A ground-penetrating radar under a drone needs a conducting roof and long sides over its two antennas, to send their waves downward. From the centre of its lower edge, the antenna boards lie at z = 0, centred at x = ±60, each 80 mm long and 158 mm across, with 72 mm of absorber hanging from the roof and at least 25 mm of air between. End plates close it at x = ±124, with side screws at x = ±113, z = 22, 42 and 70; the roof takes a lid at (±113, ±60), a circuit board at (±45, ±30), a partition at (8.5, ±55) and antenna leads at (±60, 0), all screws being M3. The side screws carry the unit, at most 2 kg, through landings at three times its weight; 600 a year, outdoors.

A roof and two sides are one strip of sheet with two bends. I use 1 mm aluminium 5052, which bends without cracking at a 1 mm radius, laser-cut and powder-coated; 600 a year wouldn't repay a drawing tool.

Absorber, air and board add up to just under 100 mm, so the case is 104 mm high. It is 168 mm wide, which leaves 4 mm beside each end of the antenna boards. The strip is 245.4 mm long, 0.3 mm short of each end plate, so bending errors don't push the plates apart.

Thin sheet holds no thread. The lid and circuit-board positions get 4.2 mm holes for pressed-in nuts and standoffs. The side and partition screws pass through 4 mm holes into their neighbours. Two 8 mm holes take grommets for the antenna leads. At three times its weight the unit pulls with at most 59 N, about 15 N at each corner.

The model, in CadQuery:

```python
"""Radar case."""

import cadquery as cq

SHEET_HOLE = 4
CLINCH_HOLE = 4.2
GROMMET_D = 8
CASE_SCREW_X = 113
CASE_SCREW_ZS = (22, 42, 70)
CASE_L = 248
CASE_W = 168
CASE_H = 104
SHEET = 1
BEND_R = 1
END_GAP = 0.3
LID_SCREWS = [(x, y) for x in (-113, 113) for y in (-60, 60)]
RADAR_HOLES = [(x, y) for x in (-45, 45) for y in (-30, 30)]
FEEDS = [(-60, 0), (60, 0)]
PARTITION_SCREWS = [(8.5, -55), (8.5, 55)]

CHANNEL_L = CASE_L - 2 * (SHEET + END_GAP)
CASE_SCREWS = [(s * CASE_SCREW_X, z) for s in (-1, 1) for z in CASE_SCREW_ZS]


def make_radar_case():
    """Roof and long sides of the antenna cavity."""
    cavity = (
        cq.Workplane("XY")
        .box(CHANNEL_L, CASE_W - 2 * SHEET, CASE_H - SHEET, centered=(True, True, False))
        .edges("|X and >Z")
        .fillet(BEND_R)
    )
    side = cq.Workplane("XZ", origin=(0, -CASE_W / 2, 0))
    roof = cq.Workplane("XY", origin=(0, 0, CASE_H))
    return (
        cq.Workplane("XY")
        .box(CHANNEL_L, CASE_W, CASE_H, centered=(True, True, False))
        .edges("|X and >Z")
        .fillet(BEND_R + SHEET)
        .cut(cavity)
        .copyWorkplane(side)
        .pushPoints(CASE_SCREWS)
        .hole(SHEET_HOLE, CASE_W)
        .copyWorkplane(roof)
        .pushPoints(LID_SCREWS + RADAR_HOLES)
        .hole(CLINCH_HOLE, SHEET)
        .pushPoints(FEEDS)
        .hole(GROMMET_D, SHEET)
        .pushPoints(PARTITION_SCREWS)
        .hole(SHEET_HOLE, SHEET)
    )


result = make_radar_case()
```
